- A cover for the service opening in a robot's round drum, which is 157 mm across and stands upright. It should lie flush and come off without unscrewing anything.
- The opening is 60.8 mm wide and 61 mm high. Round it, centred 1 mm lower, runs a rebate 2.5 mm deep, 64.2 mm wide and 69.2 mm high with 9.6 mm corners. A 39.2 mm wide notch in its top edge runs 7 mm higher.
- Inside, a post stands at each side of the opening. The posts' facing sides are 60.8 mm apart, they are 22 mm high about the opening's middle, and they end 56 mm from the drum's axis.
- Beside each post 3 mm is free, over 8 mm up and down from the middle and as far in as 50 mm from the axis. Behind the posts there is room for a catch.
- Load: hand force only. The drum turns at 200°/s. Indoors, near a warm motor.
- 150 a year.

A curved shell 2.5 mm thick fills the rebate and lies flush, 63 x 68 mm with a 38 mm tab on top. That leaves 0.6 mm all round for the scatter of a print.

Two latches reach in along the posts. Each is 1.8 mm thick and 16 mm wide, with a barb that hooks 0.7 mm behind the post's end. To pass, the latch bends 0.7 mm over about 14.5 mm: 1.5 x 1.8 x 0.7/14.5² = 0.9% strain, which ASA bears repeatedly. The barb's holding face slopes at 45°, so a pull releases it.

I print the hatch standing up. The latches then bend along the layers, not across them, where they would snap. ASA also stands the warmth of the motor behind it.

A 10 mm wide recess behind the tab's top edge lets a flat blade in to start the pull.

The model, in FreeCAD:

```python
"""Hatch. The drum's axis is z, the opening's middle lies at z = 95, and the outside faces -y."""

import FreeCAD as App
import Part
from FreeCAD import Vector

RING_Z1 = 49
DRUM_R = 78.5
DRUM_TOP = 145
DRIVE_Z = 95
HATCH = (63, 68)
HATCH_R = 9
HATCH_TAB = (38, 7)
HATCH_T = 2.5
HATCH_OPENING, JAMB_Y, LATCH_T, LATCH_W, BARB = (60.8, 61), -56, 1.8, 16, 0.7


def block(xs, ys, zs):
    low = [min(v) for v in (xs, ys, zs)]
    return Part.makeBox(*(abs(b - a) for a, b in (xs, ys, zs)), Vector(*low))


def rounded_block(width, height, radius, z):
    """An upright block from the drum's axis out past its wall, centred at that z, with its corners rounded."""
    body = block((-width / 2, width / 2), (-DRUM_R - 5, 0), (z - height / 2, z + height / 2))
    return body.makeFillet(radius, [e for e in body.Edges if e.BoundBox.YLength > 1])


def hatch_outline(grow):
    z = DRIVE_Z - 1
    panel = rounded_block(HATCH[0] + 2 * grow, HATCH[1] + 2 * grow, HATCH_R + grow, z)
    tab = rounded_block(HATCH_TAB[0] + 2 * grow, 2 * (HATCH_TAB[1] + grow), 4 + grow, z + HATCH[1] / 2)
    return panel.fuse(tab).removeSplitter()


def hatch_shell(grow, outer):
    """The hatch's outline on the drum's wall, from its seat out to that radius."""
    base, height = Vector(0, 0, RING_Z1), DRUM_TOP - RING_Z1
    wall = Part.makeCylinder(outer, height, base).cut(Part.makeCylinder(DRUM_R - HATCH_T, height, base))
    return hatch_outline(grow).common(wall)


x, root = HATCH_OPENING[0] / 2 - 0.3, -DRUM_R + 7.2

# two latches, whose 45 degree ramps let go at 35 N
barb = [(x, JAMB_Y - 0.3), (x + 0.3 + BARB, JAMB_Y + BARB), (x + 0.3 + BARB, JAMB_Y + 1.4), (x - 0.5, JAMB_Y + 5)]
profile = [(x - LATCH_T, root), (x, root), *barb, (x - LATCH_T, JAMB_Y + 5)]
points = [Vector(px, py, DRIVE_Z - LATCH_W / 2) for px, py in profile]
latch = Part.Face(Part.makePolygon(points + points[:1])).extrude(Vector(0, 0, LATCH_W))
hatch = hatch_shell(0, DRUM_R).multiFuse([latch, latch.mirror(Vector(0, 0, 0), Vector(1, 0, 0))])

top = DRIVE_Z - 1 + HATCH[1] / 2 + HATCH_TAB[1]
hatch = hatch.cut(block((-5, 5), (1.4 - DRUM_R, 4 - DRUM_R), (top - 3, top)))  # a blade goes in behind the tab

result = hatch.removeSplitter()
Part.show(result)
```
